Background: a quarter-turn ball valve throttles liquid oxygen at about 90 K or liquid methane at about 112 K, either at 10 bar. This part closes the side of the valve body and guides the stem. Four a year.

Measured along the stem from the ball's centre:
- The body's face, 48 mm square, is at 24, with a bore of 25 behind it. A face seal of 25 x 30 lies in the body.
- A thrust washer, 12 x 20, must be held at 13.
- The stem is 11.96 across and ends at 43. It turns up to 360°/s with no lubricant, under as much as 3.4 N m.
- A stem seal, 12 x 16 x 4, faces the liquid.
- A motor stand-off, 60 across, seats at 48. Its pilot is 21.94 across and 2.5 long.
- Four M4 screws on a 50 circle run through from the motor into the body.

The stem is steel and runs dry in the cold, so I let it turn directly in phosphor bronze. That needs no separate bush, which could work loose as it shrinks. The plain bore is 12 mm across and holds 26 mm of the stem, over two diameters, which keeps it from tilting.

All working faces lie round one axis, so the part is turned. Spigot and stem bore are cut in the same chucking, which keeps the ball central in its body.

The 24.95 mm spigot reaches in to 13, where its nose holds the thrust washer. A 16 mm pocket, 4 deep, takes the stem seal there. The flange is 60 across and 24 thick. It covers the face seal and brings the stand-off's seat to 48, with a 22 mm recess, 3 deep, for its pilot.

Pressure on the 30 mm seal pushes with 1.0 × 707 mm² = 0.7 kN, or 180 N to each screw. The screw holes are 4.5 mm.

The part in CadQuery (millimetres):

```python
"""Valve bonnet."""

import cadquery as cq

VALVE_W = 48
STEM_D = 12
CAVITY_D = 25
CAVITY_HALF = 13
BONNET_D = 60
BONNET_L = 24
BONNET_SCREW_R = 25
MOTOR_PILOT = 22

VALVE_HALF = VALVE_W / 2
STEM_SEAL = (STEM_D - 0.04, 16, 4)
BONNET_END, BONNET_SPIGOT = VALVE_HALF + BONNET_L, CAVITY_D / 2 - 0.025
BONNET_OUTSIDE = [
    (BONNET_SPIGOT - 0.5, CAVITY_HALF),
    (BONNET_SPIGOT, CAVITY_HALF + 0.5),
    (BONNET_SPIGOT, VALVE_HALF),
    (BONNET_D / 2, VALVE_HALF),
    (BONNET_D / 2, BONNET_END - 0.5),
    (BONNET_D / 2 - 0.5, BONNET_END),
]
BONNET_INSIDE = [
    (STEM_SEAL[1] / 2, CAVITY_HALF),
    (STEM_SEAL[1] / 2, CAVITY_HALF + STEM_SEAL[2]),
    (STEM_D / 2, CAVITY_HALF + STEM_SEAL[2]),
    (STEM_D / 2, BONNET_END - 3),
    (MOTOR_PILOT / 2, BONNET_END - 3),
    (MOTOR_PILOT / 2, BONNET_END),
]


def make_valve_bonnet():
    """Bronze, since the stem runs in it."""
    return (
        cq.Workplane("XZ")
        .polyline([*BONNET_OUTSIDE, *BONNET_INSIDE[::-1]])
        .close()
        .revolve(360, (0, 0), (0, 1))
        .faces(">Z")
        .workplane(origin=(0, 0, BONNET_END))
        .polarArray(BONNET_SCREW_R, 45, 360, 4)
        .hole(4.5)
    )


result = make_valve_bonnet()
```
